This end bar ties an air slide's two guide shafts to the machine base and carries its cylinder. Datum: centre of the base face, y across, z up. The inner face, toward the carriage, is 12.7 mm from it.

- Base: screws at y ±54.7, 3/8-24 from below or 5/16 in cap screws from above; 3/16 in dowel at the datum.
- Shafts: 15.85 mm, y ±41.3, z 28.6, ending 6.35 inside the inner face; 5/16 x 1 in cap screws from outside reach 15 into them.
- Cylinder, y 0, z 28.6, from outside: 15.85 pilot, 5/8-18 nose 12.7 long, nut 5.6 thick, 29 mm socket; 3.2 pin 12.5 below, 3.5 long. At full retraction the rod's coupler and jam nut, 14.7 across, reach 7.4 inside the inner face.
- Stop screw: 1/4-28, y 23.8, z 28.6; head 11.1 x 14.3 sinks 0.2 inside.
- Shock absorber: 9/16-18, y −27, z 14.
- Loads: cylinder 546 N, shock 1 kN mean, 260 N down per shaft.
- Tool plates pass at z 54.
- 500 a year, indoors.

Everything meets in one block, so I mill it from 6061-T6 flat bar in four set-ups and hard anodise it. At 500 a year a casting would still need all these holes machined.

The shaft screws set the thickness: a 6.35 mm seat, 10 mm under the head and a 9 mm counterbore make 25.4 mm. The height of 50.8 mm stays 3.2 mm under the tool plates.

The cylinder's nose is too short to pass a 25.4 mm bar and take a nut. A 30 mm counterbore from inside leaves a 6 mm web, so the 5.6 mm nut gets its full thread and the socket fits. The web also carries the pin's hole, 3.4 mm for easy entry.

The stop's head hides in a 12.5 mm counterbore, which leaves 10.9 mm of thread, 1.7 diameters. The shock is threaded through the full thickness. Each base hole is tapped 15 mm deep from below, and above that its 8.5 mm bore passes a 5/16 in screw.

CAD program (build123d, mm):

```python
"""Cylinder bar."""

from collections import namedtuple
from build123d import *

INCH = 25.4
Thread = namedtuple("Thread", "name d pitch drill")
UNF_1_4 = Thread("1/4-28 UNF", INCH / 4, INCH / 28, 5.5)
UNF_3_8 = Thread("3/8-24 UNF", 3 / 8 * INCH, INCH / 24, 8.5)
UNF_9_16 = Thread("9/16-18 UNF", 9 / 16 * INCH, INCH / 18, 12.9)
REAM_DRILLS = {3 / 16 * INCH: 4.55, INCH / 8: 3.0}  # the drill that goes before each reamer
REAM_RUN = 1  # how far it goes past the reamer
EDGE = 0.3  # broken edge
LEAD = 0.4  # lead-in at the mouth of a hole
DOWEL_D = 3 / 16 * INCH
BAR_T, BAR_L, BAR_H = INCH, 4.95 * INCH, 2 * INCH
AXIS_Z = 1.125 * INCH  # shafts, cylinder and stops above the mounting face
BASE_PITCH = 4.31 * INCH
MOUNT_DEPTH = 0.59 * INCH  # of the 3/8-24 mounting threads
BOLT_CLEAR = UNF_3_8.drill  # passes a 5/16 screw
CBORE_D, CBORE_DEPTH = 12.5, 9  # for an ASME B18.3 5/16 cap screw
DOWEL_DEPTH = 0.30 * INCH
SHAFT_PITCH = 3.25 * INCH
PILOT_D, PILOT_DEPTH = 5 / 8 * INCH, INCH / 4  # the shafts' seats
STOP_Y = 15 / 16 * INCH
STOP_HEAD_L = 9 / 16 * INCH
STOP_SINK = 0.2  # how far under the bar's face a stop lies when it is wound right out
STOP_ROOM = STOP_HEAD_L + STOP_SINK  # depth of the counterbore that takes the head
SHOCK_Y, SHOCK_Z = -27, 14
NOSE_SEAT_D, NOSE_WEB = 0.627 * INCH, 6  # the pilot's bore, and what the nose nut clamps of the bar
NUT_ROOM_D, NUT_ROOM_DEPTH = 30, BAR_T - NOSE_WEB  # takes the nose nut's socket, and the coupler
CLOCK_PIN_R = 12.5
CLOCK_HOLE = 3.4
SHAFTS = [(-SHAFT_PITCH / 2, AXIS_Z), (SHAFT_PITCH / 2, AXIS_Z)]
CLOCK_PIN = (0, AXIS_Z - CLOCK_PIN_R)
BASE_HOLES = [(0, -BASE_PITCH / 2), (0, BASE_PITCH / 2)]
FOOT, HANGING = (Align.CENTER, Align.CENTER, Align.MIN), (Align.CENTER, Align.CENTER, Align.MAX)


def end_face(x, places):
    """Hole places, given as (Y, Z), on the end face at x."""
    return [Location(Plane((x, y, z), z_dir=(x, 0, 0))) for y, z in places]


def underside(z, places):
    """Hole places, given as (X, Y), on a face that looks down."""
    return [Location(Plane((x, y, z), z_dir=(0, 0, -1))) for x, y in places]


def topside(z, places):
    """Hole places, given as (X, Y), on a face that looks up."""
    return [Location((x, y, z)) for x, y in places]


def led_hole(d, depth, lead=LEAD):
    """A hole with a 45 degree lead-in, at the current places."""
    Cylinder(d / 2, depth, align=HANGING, mode=Mode.SUBTRACT)
    Cone(d / 2, d / 2 + lead, lead, align=HANGING, mode=Mode.SUBTRACT)


def dowel_hole(d, depth):
    """A blind reamed hole, at the current places."""
    led_hole(d, depth, EDGE)
    Hole(REAM_DRILLS[d] / 2, depth + REAM_RUN)


def bar_features():
    """The holes for the base, the shafts and the stop screw. The origin is the middle of the mounting face; +X faces the carriage."""
    with Locations(*underside(0, BASE_HOLES)):
        led_hole(UNF_3_8.d, MOUNT_DEPTH, EDGE)
        Hole(BOLT_CLEAR / 2, BAR_H)
    with Locations(*topside(BAR_H, BASE_HOLES)):
        led_hole(CBORE_D, CBORE_DEPTH, EDGE)
    with Locations(*end_face(BAR_T / 2, SHAFTS)):
        led_hole(PILOT_D, PILOT_DEPTH)
    with Locations(*end_face(-BAR_T / 2, SHAFTS)):
        led_hole(CBORE_D, CBORE_DEPTH, EDGE)
        Hole(BOLT_CLEAR / 2, BAR_T)
    with Locations(*end_face(BAR_T / 2, [(STOP_Y, AXIS_Z)])):
        led_hole(CBORE_D, STOP_ROOM, EDGE)
    with Locations(*end_face(-BAR_T / 2, [(STOP_Y, AXIS_Z)])):
        led_hole(UNF_1_4.d, BAR_T, EDGE)


def shock_hole(y, z):
    with Locations(*end_face(BAR_T / 2, [(y, z)]), *end_face(-BAR_T / 2, [(y, z)])):
        led_hole(UNF_9_16.d, BAR_T, EDGE)


with BuildPart() as bar:
    Box(BAR_T, BAR_L, BAR_H, align=FOOT)
    chamfer(bar.edges(), EDGE)
    bar_features()
    shock_hole(SHOCK_Y, SHOCK_Z)
    with Locations(*end_face(-BAR_T / 2, [(0, AXIS_Z)])):
        led_hole(NOSE_SEAT_D, BAR_T)
    with Locations(*end_face(-BAR_T / 2, [CLOCK_PIN])):
        led_hole(CLOCK_HOLE, NOSE_WEB, EDGE)
    with Locations(*end_face(BAR_T / 2, [(0, AXIS_Z)])):
        led_hole(NUT_ROOM_D, NUT_ROOM_DEPTH)
    with Locations(*underside(0, [(0, 0)])):
        dowel_hole(DOWEL_D, DOWEL_DEPTH)

result = bar.part
```
